Users open this door by hand to change a caliper's coin cell, yet it must stay shut when the head is pushed along with 5 N. It slides into a plastic housing; from the slot's inner end, middle line and floor, the opening is 18.2 mm wide and 13.8 mm long, side grooves 1.2 mm high reach 12.4 mm from the middle, and notches in their first 1.9 mm reach 13.15 mm. The cell, 16 mm across, is centred 4.8 mm from the inner end with its top 1.3 mm and its underside 4.5 mm below the floor, a spring lifts it with about 1.1 N, and separate stops hold it endways; the bay is open at the tail, 18.2 mm wide and down to 4.6 mm below the floor, and must be closed against swarf, on 100,000 calipers a year.

The door has three jobs: hold the cell down, close the tail and latch. Two runners on its underside reach down 1.3 mm to the cell, with 4.5 mm ramps that ride over it as the door slides in. An end flap closes the bay 0.2 mm clear of the cell.

Each side rail is slit. The inner part is a fixed ledge that holds the door down. The outer part is a sprung finger 10.5 mm long, tapering from 2.2 to 1.5 mm, with a 0.65 mm barb that catches the notch by 0.55 mm. The barb's 65 degree face lets a firm push cam it out. I estimate 13 to 25 N, strongly dependent on friction, so it must be tested.

Nine ribs and an arrow give the thumb grip and direction. It is ABS from a two-plate mould, which the slits and barbs allow because they lie in the plane of the rails.

CAD program (FreeCAD, mm):

```python
"""Battery door, shut. X runs toward the tail and Z up; the slot's inner end is at X = 47.2, its middle line at Y = 0 and its floor at Z = 6.8."""

import math

import FreeCAD as App
import Part
from FreeCAD import Vector

DRAFT = 1
HOUSING_L = 61
TOP_Z = 9
CELL_X, CELL_D, CELL_H, CELL_Z = 52, 16, 3.2, 2.3  # IEC 60086 CR1632
DOOR_X, DOOR_Y, DOOR_TOP, DOOR_PROUD = 47.2, 9, 8.5, 0.3
DOOR_RIBS, DOOR_RIB_PITCH, DOOR_RIB_R, DOOR_RIB_END_R, DOOR_RIB_X = 9, 1.9, 0.7, 0.4, (47.8, 59.7)
ARROW = [(51.8, -2), (55.2, 0), (51.8, 2)]
DOOR_Z = 6.8
DECK_Z = CELL_Z + CELL_H
FLAP_X = CELL_X + CELL_D / 2 + 0.2
RUNNER_Y, RUNNER_W, RUNNER_RAMP = 3, 1.2, 4.5  # two runners under the door keep the cell down behind the stops that hold it endways
RAIL_END, RAIL_Y, RAIL_T, LEDGE_Y, FIT = 60.4, 12.3, 1, 9.7, 0.1
FINGER_L, FINGER_ROOT_W, FINGER_TIP_W, SLIT_R = 10.5, 2.2, 1.5, 0.45
BARB, BARB_XS = 0.65, (1.4, 1.5, 1.8)  # catch faces of 65 degrees, which a firm push cams out

end = HOUSING_L + DOOR_PROUD


def polygon_face(points):
    return Part.Face(Part.makePolygon(points + points[:1]))


ribs = []
for i in range(DOOR_RIBS):
    rib = Part.makeCylinder(DOOR_RIB_R, DOOR_RIB_X[1] - DOOR_RIB_X[0])
    rib = rib.makeFillet(DOOR_RIB_END_R, [e for e in rib.Edges if isinstance(e.Curve, Part.Circle)])
    rib.rotate(Vector(0, 0, 0), Vector(0, 1, 0), 90)
    rib.translate(Vector(DOOR_RIB_X[0], (i - (DOOR_RIBS - 1) / 2) * DOOR_RIB_PITCH, TOP_Z - DOOR_RIB_R))
    ribs.append(rib)

arrow_face = polygon_face([Vector(x, y, DOOR_Z) for x, y in ARROW])
arrow_gap = arrow_face.makeOffset2D(0.6, join=2).extrude(Vector(0, 0, TOP_Z))
arrow = arrow_face.extrude(Vector(0, 0, TOP_Z - DOOR_Z))

plate = polygon_face([
    Vector(x, -DOOR_Y, z)
    for x, z in [(DOOR_X, DOOR_Z), (end, DOOR_Z), (end, DOOR_Z + 0.6), (end - 1, DOOR_TOP), (DOOR_X, DOOR_TOP)]
]).extrude(Vector(0, 2 * DOOR_Y, 0))

# the wedge narrows along its Y, which is then turned to point down
inset = (DOOR_Z - CELL_Z) * math.tan(math.radians(DRAFT))
flap = Part.makeWedge(
    FLAP_X, -DOOR_Z, -DOOR_Y, -DOOR_Y + inset, FLAP_X + inset,
    end, -CELL_Z, DOOR_Y, DOOR_Y - inset, end - inset,
)
flap.rotate(Vector(0, 0, 0), Vector(1, 0, 0), -90)

runners = []
for y in (-RUNNER_Y, RUNNER_Y):
    runner = polygon_face([
        Vector(x, y - RUNNER_W / 2, z)
        for x, z in [(DOOR_X, DOOR_Z), (DOOR_X + RUNNER_RAMP, DECK_Z), (FLAP_X + FIT, DECK_Z), (FLAP_X + FIT, DOOR_Z)]
    ]).extrude(Vector(0, RUNNER_W, 0))
    runners.append(runner)

# rails, each slit into a fixed ledge that holds the door down and a tapered, sprung finger with a barb
root, (nose, crest, heel) = DOOR_X + FINGER_L, (DOOR_X + x for x in BARB_XS)
rail = polygon_face([
    Vector(x, y, DOOR_Z)
    for x, y in [
        (DOOR_X, DOOR_Y), (RAIL_END, DOOR_Y), (RAIL_END, RAIL_Y), (heel, RAIL_Y), (crest, RAIL_Y + BARB), (nose, RAIL_Y + BARB), (DOOR_X, RAIL_Y - FIT),
        (DOOR_X, RAIL_Y - FINGER_TIP_W), (root, RAIL_Y - FINGER_ROOT_W), (root, DOOR_Y + FIT), (DOOR_X, LEDGE_Y),
    ]
]).extrude(Vector(0, 0, RAIL_T))
slit_edges = [
    e for e in rail.Edges
    if abs(e.CenterOfMass.x - root) < 0.01 and abs(e.CenterOfMass.z - DOOR_Z - RAIL_T / 2) < 0.01
]
rail = rail.makeFillet(SLIT_R, slit_edges)
other_rail = rail.mirror(Vector(0, 0, 0), Vector(0, 1, 0))

ribs = Part.makeCompound(ribs).cut(arrow_gap)
door = plate.fuse(ribs.Solids + [arrow, flap] + runners + [rail, other_rail]).removeSplitter()

result = door
Part.show(result)
```
